An indoor cargo cart measures its travel by its two drive wheels and needs a quiet tread on them. Datum: the wheel's middle plane.
- Aluminium rim: Ø152, cylindrical from 24.5 mm inboard to 22 mm outboard, with two grooves 5 wide and 2.5 deep, centred 7 mm either side of the middle.
- Rolling diameter 200 mm, since the axle's height and the speed depend on it.
- Room: 30 mm to either side of the middle.
- Static load 440 N a wheel; 18 Nm peak torque; 1.5 m/s.
- Smooth floors with joints and the odd puddle. The cart turns on the spot, which scrubs the tread.
- Must not creep on the rim. 400 a year.

Creep on the rim would spoil the travel measurement, so the tyre isn't a stretched-on ring. Natural rubber is vulcanised straight on the primed hub and flows into its two grooves. At 18 Nm the rim passes 237 N over a bond 42 mm wide, about 0.01 MPa, so the bond has ample reserve.

The rubber is 24 mm thick and solid: it can't go flat, and it softens floor joints. The tread section is 50 mm wide but narrows to 42 at the rim. That leaves a bare strip of metal on each side where the mould can close.

The tread's corners have a 17 mm radius, which leaves a flat about 16 mm wide. A narrow contact scrubs less when the cart turns on the spot. The mould parts at the middle of the tread, so both rounded halves release.

CAD program (CadQuery, mm):

```python
"""Tyre. Vulcanised on to the primed hub, and into its two grooves."""

import cadquery as cq

WHEEL_R = 100
TYRE_W = 50
TREAD_R = 17
HUB_R = 76
BOND_W, TYRE_HEEL, KEY_Z, KEY_W, KEY_DEPTH = 42, 3, 7, 5, 2.5
BOTH = (-1, 1)

tyre = (
    cq.Workplane("XZ")
    .polyline([
        (HUB_R, -BOND_W / 2),
        (HUB_R + TYRE_HEEL, -TYRE_W / 2),
        (WHEEL_R, -TYRE_W / 2),
        (WHEEL_R, TYRE_W / 2),
        (HUB_R + TYRE_HEEL, TYRE_W / 2),
        (HUB_R, BOND_W / 2),
    ])
    .close()
    .revolve(360, (0, 0, 0), (0, 1, 0))
    .edges("%CIRCLE").edges(cq.selectors.RadiusNthSelector(1)).fillet(2)
    .edges("%CIRCLE").edges(cq.selectors.RadiusNthSelector(-1)).fillet(TREAD_R)
)

keys = (
    cq.Workplane("XZ")
    .pushPoints([(HUB_R, s * KEY_Z) for s in BOTH])
    .rect(2 * KEY_DEPTH, KEY_W)
    .revolve(360, (0, 0, 0), (0, 1, 0))
)

result = tyre.union(keys)
```
